An air motor drives a sewer cutter directly, at 5,000 rpm, anticlockwise seen from the cutter. Design its turning member. Heights in mm from the motor's underside:

- Liner: bore 40, from 24 to 79, its axis 2.5 off the turning axis. End plates beyond it, 6 thick, bore 14.2.
- Vanes: four, 3.5 thick, 12.8 high, 54.8 long; their lowest 4 mm stops short at both ends. They must slide freely and start from rest.
- Bearings: 608 (bore 8) from 11 to 18, axially free; a pair with 12 bore from 85 to 101, which locates the rotor.
- A clamping sleeve, bore 11.97, from 101 to 122; the cutter seats on its end.
- Cutter: M10 thread 16.5 deep, tip at 171.
- 2 Nm running, about 4 Nm stalled; 200 N sideways at the tip.
- Air at up to 8 bar, oiled, sometimes damp.
- 40 a year.

Any joint between rotor and spindle would cost runout, so they are one piece. It is turned from tempered 420 stainless, then slotted and ground.

The drum is 34.84 mm: 40 less twice the offset and twice the running gap of 0.08 mm. It is 54.9 mm long, with 0.05 mm at each end. Those faces and the bearing shoulder are ground in one holding, because the upper pair sets both gaps.

The slots are 3.6 mm wide. At the drum's ends they stop 8.5 mm from the axis, outside the plates' bores, so they do not open into them; only what seeps through the end gaps leaks along the neck. Between the ends they go down to 4.5 mm, which houses the whole vane. The remaining core is 9 mm across and sees about 28 MPa when stalled. Eight drilled flutes let air under the vanes to push them out at the start.

At the top bearing 200 N bends the 12 mm shaft with 14 Nm, or 83 MPa. At the thread's undercut of 7.8 mm it would be about 215 MPa without help from the seated cutter.

The part in CadQuery (millimetres):

```python
"""Rotor. Rotor and spindle in one, from tempered bar; z counts from the motor's underside. Its end faces and the bearings' shoulder are ground in one holding."""

import cadquery as cq

SNUG = 0.01
MOTOR_FLOOR = 18
END_T = 6
LINER_LONG = 55
LINER_BORE = 40
OFF_CENTRE = 2.5
ROTOR_GAP = 0.08
ROTOR_NECK = 14
VANE_T = 3.5
VANE_ROOT = 4.5
VANE_STEP = 4
VANES = 4
ROTOR_D = LINER_BORE - 2 * (OFF_CENTRE + ROTOR_GAP)
LINER_Z = MOTOR_FLOOR + END_T
STACK_TOP = LINER_Z + LINER_LONG + END_T
END_PLAY = 0.05
TAIL_BEARING = (8, 22, 7)
TOOL_Z = 122
TOOL_THREAD = 10


def turned(*corners):
    """A body of revolution about z through the corners (diameter, z)."""
    return cq.Workplane("XZ").polyline([(d / 2, z) for d, z in corners]).close().revolve(360, (0, 0, 0), (0, 1, 0))


TAIL_SEAT, VANE_SLOT = TAIL_BEARING[0] + SNUG / 2, VANE_T + 0.1
ROTOR_ENDS = (LINER_Z + END_PLAY, LINER_Z + LINER_LONG - END_PLAY)

tail, (low, high) = MOTOR_FLOOR - TAIL_BEARING[2], ROTOR_ENDS
rotor = turned(
    (0, tail), (TAIL_SEAT - 2 * 0.4, tail), (TAIL_SEAT, tail + 0.4), (TAIL_SEAT, MOTOR_FLOOR),
    (11.5, MOTOR_FLOOR), (11.5, MOTOR_FLOOR + 1), (ROTOR_NECK, MOTOR_FLOOR + 1), (ROTOR_NECK, low),
    (ROTOR_D, low), (ROTOR_D, high), (ROTOR_NECK, high), (ROTOR_NECK, STACK_TOP), (12, STACK_TOP),
    (12, TOOL_Z - 1 - 0.4), (12 - 2 * 0.4, TOOL_Z - 1), (7.8, TOOL_Z - 1), (7.8, TOOL_Z + 2.5),
    (TOOL_THREAD, TOOL_Z + 2.5), (TOOL_THREAD, TOOL_Z + 14 - 1), (TOOL_THREAD - 2 * 1, TOOL_Z + 14), (0, TOOL_Z + 14),
)

vane_slots = (
    cq.Workplane("XY", origin=(0, 0, low))
    .polarArray(VANE_ROOT + VANE_STEP + ROTOR_D / 4, 0, 360, VANES)
    .rect(ROTOR_D / 2, VANE_SLOT)
    .extrude(high - low)
)
rotor = rotor.cut(vane_slots)

# between the necks the slots go deeper
deep_slot = (
    cq.Workplane("YZ", origin=(VANE_ROOT, 0, (low + high) / 2))
    .slot2D(LINER_LONG - 4, VANE_SLOT, 90)
    .extrude(VANE_STEP)
)
# flutes let the air under each vane, which starts the motor
flutes = (
    cq.Workplane("YZ", origin=(VANE_ROOT, 0, 0))
    .pushPoints([(-VANE_T / 2, LINER_Z + k * LINER_LONG / 4) for k in (1, 3)])
    .circle(VANE_SLOT / 2)
    .extrude(ROTOR_D / 2 - VANE_ROOT)
)
for tool in (deep_slot, flutes):
    for k in range(VANES):
        rotor = rotor.cut(tool.rotate((0, 0, 0), (0, 0, 1), 360 * k / VANES))

result = rotor
```
